Two identical halves, back to back, make the smooth pulley of a car engine's belt tensioner. You are designing the half.

Requirements:
- Running surface 70 mm across; the whole pulley is 24.5 mm wide, for a belt 21.4 mm wide that runs on its back.
- Bearing: outer ring 40 mm across and 12 mm wide, centred on the plane where the halves meet. It turns with the pulley, must sit tight, and must be held in both directions. Its inner ring, 24.4 mm across, stands still and must stay clear.
- The halves must stay joined for life.
- Belt load up to 1.2 kN, turning round the pulley with every revolution.
- Salt, grit and oil mist, -40 to 120 C.
- 200,000 halves a year.

A half with a thin rim, a web and a bearing seat is a natural drawn pressing, and 200,000 a year pays for the tools. It is DC01 sheet, 1.6 mm thick, blanked, drawn and pierced, and painted against salt.

The web lies on the joint plane. From it the rim runs 12.25 mm outward, and the seat runs 6 mm, half the bearing's width. The seat ends in a lip with a 34 mm hole, which covers 3 mm of the outer ring. With one lip from each half the bearing is held both ways, and the inner ring stays 4.8 mm clear.

Drawing alone is not exact enough for a tight ring, so the seat is drawn 0.15 mm a side small and bored to 39.97 mm. That leaves 1.45 mm of wall.

Five 3.1 mm holes for rivets lie on a 55 mm circle, in the middle of the web's flat, clear of both bends.

The part in CadQuery (millimetres):

```python
"""Pulley shell."""

import cadquery as cq

PULLEY_D, PULLEY_W, SHELL_T, SHELL_BEND, SHELL_HOLE = 70, 24.5, 1.6, 1, 34
BEARING_D = 40
BEARING_W = 12
BEARING_EDGE = 0.6
BEARING_GRIP, SEAT_STOCK = 0.03, 0.15  # N7 seat, drawn small and bored; the shells' lips hold the outer ring both ways
RIVETS, RIVET_CIRCLE, RIVET_HOLE = 5, 55, 3.1


def outline(corners):
    """A polygon of corners (x, y) or (x, y, radius)."""
    points = [c[:2] for c in corners]
    sketch = cq.Sketch().polygon(points + points[:1])
    for x, y, r in (c for c in corners if len(c) > 2 and c[2]):
        sketch = sketch.reset().vertices(cq.selectors.NearestToPointSelector((x, y, 0))).fillet(r)
    return sketch.reset()


def revolved(profile):
    return cq.Workplane("XZ").placeSketch(outline(profile)).revolve(360, (0, 0, 0), (0, 1, 0))


finished = True

seat, lip, tread, t, r = (BEARING_D - BEARING_GRIP) / 2, BEARING_W / 2, PULLEY_D / 2, SHELL_T, SHELL_BEND
drawn, hole = seat - SEAT_STOCK, SHELL_HOLE / 2 if finished else 0
shell = revolved([(hole, lip), (drawn, lip, BEARING_EDGE), (drawn, 0, r + t), (tread, 0, r + t), (tread, PULLEY_W / 2), (tread - t, PULLEY_W / 2),
                  (tread - t, t, r), (drawn + t, t, r), (drawn + t, lip + t, BEARING_EDGE + t), (hole, lip + t)])
if finished:
    shell = shell.cut(revolved([(0, 0), (seat, 0), (seat, lip, BEARING_EDGE), (0, lip)]))
    rivet_holes = (
        cq.Workplane("XY")
        .polarArray(RIVET_CIRCLE / 2, -90, 360, RIVETS)
        .circle(RIVET_HOLE / 2)
        .extrude(PULLEY_W, both=True)
    )
    shell = shell.cut(rivet_holes)

result = shell
```
